- **Job:** turn a level dispensing wheel 120 degrees for each turn of a handle shaft.
- **Datum:** shaft axis; z = 0 at the mechanism's front plate, negative to the rear.
- **Shaft:** ends at z -29.5 with an M4 thread. It is 8.9 mm across there, with flats 3.0 mm above and 3.6 mm below the axis, and widens 0.6 degrees a side forward. It drops 2 degrees from level toward the rear; heights above it are taken at this gear.
- **Ahead:** a ratchet's face at z -23.4. The stack on the shaft is clamped through this part.
- **Wheel:** 30 straight upright ribs, 3.2 mm thick, between 41.3 and 48.2 mm from its axis, which crosses the shaft's line at z -78. Their lower ends are 13.3 mm above the shaft; the pitch plane is 15 mm above.
- **Room:** the teeth pass a 34 x 6.6 mm slot, z -29.7 to -36.3, in a floor 9.5 mm above the shaft. A wall stands behind z -36.4.
- **Load:** 5 N m, with the wheel jammed.
- **Yearly need:** 20,000, indoors.

Thirty ribs and a third of a turn call for 10 teeth. At 15 mm pitch radius that is module 3, which matches the ribs' spacing about 45 mm from the wheel's axis.

The flanks are involutes that start at the pitch circle. Against upright ribs they push level, so they don't lift the wheel. The gaps are 4.6 mm wide at the pitch line, which gives the 3.2 mm ribs 1.4 mm of backlash for loose assembly and the cast surfaces.

The toothed disc is 3.6 mm thick, to stay inside the ring of ribs. A jammed wheel puts 5000 / 15 = 333 N on a tooth. When it acts at the tip, 18.2 mm out, 275 N of it bends the tooth. The tooth is stressed most 4.4 mm further in, where it is about 4.75 mm thick, and takes 275 x 4.4 / (3.6 x 4.75² / 6) = 90 MPa there, which die-cast zinc carries.

A boss reaches forward to the ratchet. The keyed hole stops just past the shaft's end at a 2 mm web. An M4 screw pulls on that web, with its head sunk in a 9 mm recess clear of the wall behind.

CAD program (CadQuery, mm):

```python
"""Drive gear."""

from math import atan, cos, hypot, sin
import cadquery as cq

DRAFT, SLIGHT = 2, 0.6  # degrees: usual, and on long faces
SHAFT_D = 10.1
SHAFT_FLATS = (3.6, 4.2)
SHAFT_ROOT = 28.5
SHAFT_END = -29.5
KEY_PLAY = 0.12
RATCHET_BACK = -23.4
SLEEVE_D = 13
GEAR_FRONT, GEAR_BACK, GEAR_WEB = -31.4, -35, -31.7
MODULE, GEAR_TEETH, GEAR_TIP, BACKLASH = 3, 10, 18.2, 1.4
RIB_T = 3.2


def shaft(play=0.0):
    """The shaft, whose flats are unequal so that what sits on it fits one way only; with play, their keyed hole."""
    upper, lower = SHAFT_FLATS
    length = SHAFT_ROOT - SHAFT_END + 2 * play
    flats = (
        cq.Workplane("XY")
        .center(0, (upper - lower) / 2)
        .rect(2 * SHAFT_D, upper + lower + 2 * play)
        .extrude(length, taper=SLIGHT)
    )
    return (
        cq.Workplane("XY")
        .circle(SHAFT_D / 2 + play)
        .extrude(length, taper=SLIGHT)
        .intersect(flats)
        .mirror("XY")
        .translate((0, 0, SHAFT_ROOT))
    )


def gear_outline(inset):
    """Involutes of the pitch circle, which drive the wheel's straight ribs without lifting it."""
    pitch, half = MODULE * GEAR_TEETH / 2, (RIB_T + BACKLASH) / 2 + inset
    flank = []
    for t in (0, 0.2, 0.35, 0.5, 0.65, 0.8):
        r, angle = pitch * hypot(1, t), half / pitch + t - atan(t)
        flank.append((r * cos(angle), r * sin(angle)))
    other = [(x, -y) for x, y in flank]
    gap = (
        cq.Workplane("XY")
        .spline(other)
        .lineTo(*flank[-1])
        .spline(flank[-2::-1], includeCurrent=True)
        .threePointArc((pitch - half, 0), other[0])
        .close()
        .val()
    )
    gear = cq.Sketch().circle(GEAR_TIP - inset)
    for i in range(GEAR_TEETH):
        gear = gear.face(gap, angle=i * 360 / GEAR_TEETH, mode="s")
    return gear


# the toothed disc, with a gap at the top (+Y)
front, back = (
    gear_outline(inset).moved(cq.Location((0, 0, z), (0, 0, 1), 90))
    for z, inset in ((GEAR_FRONT, 0), (GEAR_BACK, 0.1))
)
gear = cq.Workplane("XY").placeSketch(front, back).loft()

# a drafted boss, with a radius at its root
boss = (
    cq.Workplane("XY", origin=(0, 0, GEAR_FRONT))
    .circle((SLEEVE_D + 0.6) / 2)
    .extrude(RATCHET_BACK - GEAR_FRONT, taper=DRAFT)
)
gear = (
    gear.union(boss)
    .edges(
        cq.selectors.BoxSelector(
            (-7, -7, GEAR_FRONT - 0.1), (7, 7, GEAR_FRONT + 0.1), boundingbox=True
        )
    )
    .fillet(0.6)
)

# the keyed hole, the recess in the back and the screw hole
recess = (
    cq.Workplane("XY", origin=(0, 0, GEAR_BACK))
    .circle(9 / 2)
    .extrude(GEAR_WEB - GEAR_BACK, taper=DRAFT)
)
screw_hole = (
    cq.Workplane("XY", origin=(0, 0, GEAR_WEB))
    .circle(4.5 / 2)
    .extrude(SHAFT_END - GEAR_WEB)
)
gear = gear.cut(shaft(KEY_PLAY)).cut(recess).cut(screw_hole)

result = gear
```
